A gripper's piston needs a rod on its rear side too, so that both chambers have equal area and the jaw is guided at both ends of the cylinder.

- Datum: the piston's rear face with the jaws closed; distances run rearward. The rod then moves 20 mm forward.
- Front: the piston rod's 6.98 mm pilot stands 4 mm out of the piston, followed by M6 thread to 13 mm. The two clamp a brass piston at 3 N·m.
- Rear cover: from 1 to 10, with a 10 mm bush and a rod seal at its outer end. The rod may never leave this seal, and is pushed through it at assembly.
- The other jaw has an 11 mm hole for the rod; its outer face is at 33.5, and nothing may stand out there. As the rear damper squashes, and with the tolerances, the rod can run up to 0.4 mm further rearward and this jaw as much further forward.
- Only the rear end can be reached with a tool.
- Thrust 89 N; dusty air.
- 4,000 a year.

I make the length 32.5 mm, so that the closed rod ends 1 mm inside the other jaw's outer face. The overrun of 0.4 mm each way takes 0.8 mm of that and leaves 0.2 mm. A rod of 33.5 mm, level with the jaw, could stand up to 0.8 mm out of it. When open, the rod still reaches 2.5 mm beyond the cover, 1.5 mm of it at full diameter, so it never leaves the seal.

I turn it from stainless 303 bar and grind and hard chrome it to 10 f8, which is 9.965 to 9.987 mm, for the bush and seal; the program draws it as 9.95. The front is bored 7 mm, 6.5 mm deep, for the pilot, which leaves a wall of 1.5 mm. Behind it the M6 thread runs to 15 mm, so the mating thread at 13 mm never bottoms and the rods close on the piston.

The rod can't be gripped from the side once built in. So the free end has a broached hexagon socket, 5 mm across and 4 mm deep, for a straight key. It tightens this joint and later holds the rod while the jaw's nut is turned.

The free end tapers at 20° over 1 mm, to open the seal's lip as the cover goes on.

The part in build123d (millimetres):

```python
"""Tail rod. The free end lies at z = 0, and the piston's rear face at z = TAIL_ROD_L. Names in _X count forward from the gripper's middle."""

import math
from build123d import *

M6, M6_PITCH = 6, 1
DRILL_POINT = 140  # carbide drills
EDGE = 0.3  # broken edges
LEAD_ANGLE = 20
OPEN_PORT_X = -12.5
TAIL_X = -43  # the rod's free end, jaws closed: 1 inside the other jaw's outer face, as the two can overrun by 0.8 together
SHAFT_LEAD = 1
NOSE_L = 2
TAIL_COVER_X = OPEN_PORT_X + NOSE_L / 2  # the rear cover's inner face, so deep that the tail rod never leaves its seal
DAMPER_T = 1.5
DAMPER_SUNK = 0.5
DAMPER_PROUD = DAMPER_T - DAMPER_SUNK
ROD_D, ROD_PLAY = 10, 0.05  # drawn 0.05 under; made to f8 with the chrome
PISTON_X = TAIL_COVER_X + DAMPER_PROUD  # closed, the piston lies on the tail damper
TAIL_ROD_L = PISTON_X - TAIL_X
PILOT_D = 7
TAIL_PILOT, TAIL_PILOT_DRILL, TAIL_THREAD, TAIL_DRILL = 6.5, 6.6, 15, 17
SOCKET_AF, SOCKET_PLAY, SOCKET_DEPTH, SOCKET_DRILL = 5, 0.05, 4, 5.5  # hexagon socket to tighten the tail rod
UP = (Align.CENTER, Align.CENTER, Align.MIN)
DOWN = (Align.CENTER, Align.CENTER, Align.MAX)


def tan(degrees):
    return math.tan(math.radians(degrees))


def point(d):
    """Length of a drill's point."""
    return d / 2 / tan(DRILL_POINT / 2)


def rims(builder, d, z=None):
    """The round edges of diameter d, at height z if one is given."""
    edges = builder.edges().filter_by(GeomType.CIRCLE).filter_by(lambda e: abs(2 * e.radius - d) < 1e-4)
    return edges if z is None else edges.filter_by(lambda e: abs(e.arc_center.Z - z) < 1e-4)


def stepped_hole(*steps):
    """The room of a round hole along z, from the (diameter, z) of each corner of its wall."""
    with BuildPart(mode=Mode.PRIVATE) as room:
        with BuildSketch(Plane.XZ):
            Polygon(*dict.fromkeys([(0, steps[0][1]), *[(d / 2, z) for d, z in steps], (0, steps[-1][1])]), align=None)
        revolve(axis=Axis.Z)
    return room.part


r, core = (ROD_D - ROD_PLAY) / 2, M6 - M6_PITCH
thread = stepped_hole((PILOT_D + 2 * EDGE, 0), (PILOT_D, -EDGE), (PILOT_D, -TAIL_PILOT), (TAIL_PILOT_DRILL, -TAIL_PILOT), (M6, -TAIL_PILOT - point(TAIL_PILOT_DRILL - M6)),
                      (M6, -TAIL_THREAD), (core, -TAIL_THREAD), (core, -TAIL_DRILL), (0, -TAIL_DRILL - point(core)))
pilot = stepped_hole((SOCKET_AF + 4 * EDGE, 0), (SOCKET_AF, 2 * EDGE), (SOCKET_AF, SOCKET_DRILL), (0, SOCKET_DRILL + point(SOCKET_AF)))
with BuildPart() as rod:
    Cone(r - SHAFT_LEAD * tan(LEAD_ANGLE), r, SHAFT_LEAD, align=UP)
    with Locations((0, 0, TAIL_ROD_L)):
        Cylinder(r, TAIL_ROD_L - SHAFT_LEAD, align=DOWN)
        add(thread, mode=Mode.SUBTRACT)
    chamfer(rims(rod, 2 * r, TAIL_ROD_L), EDGE)
    add(pilot, mode=Mode.SUBTRACT)
    with BuildSketch():
        RegularPolygon((SOCKET_AF + SOCKET_PLAY) / 2, 6, major_radius=False)
    extrude(amount=SOCKET_DEPTH, mode=Mode.SUBTRACT)

result = rod.part
```
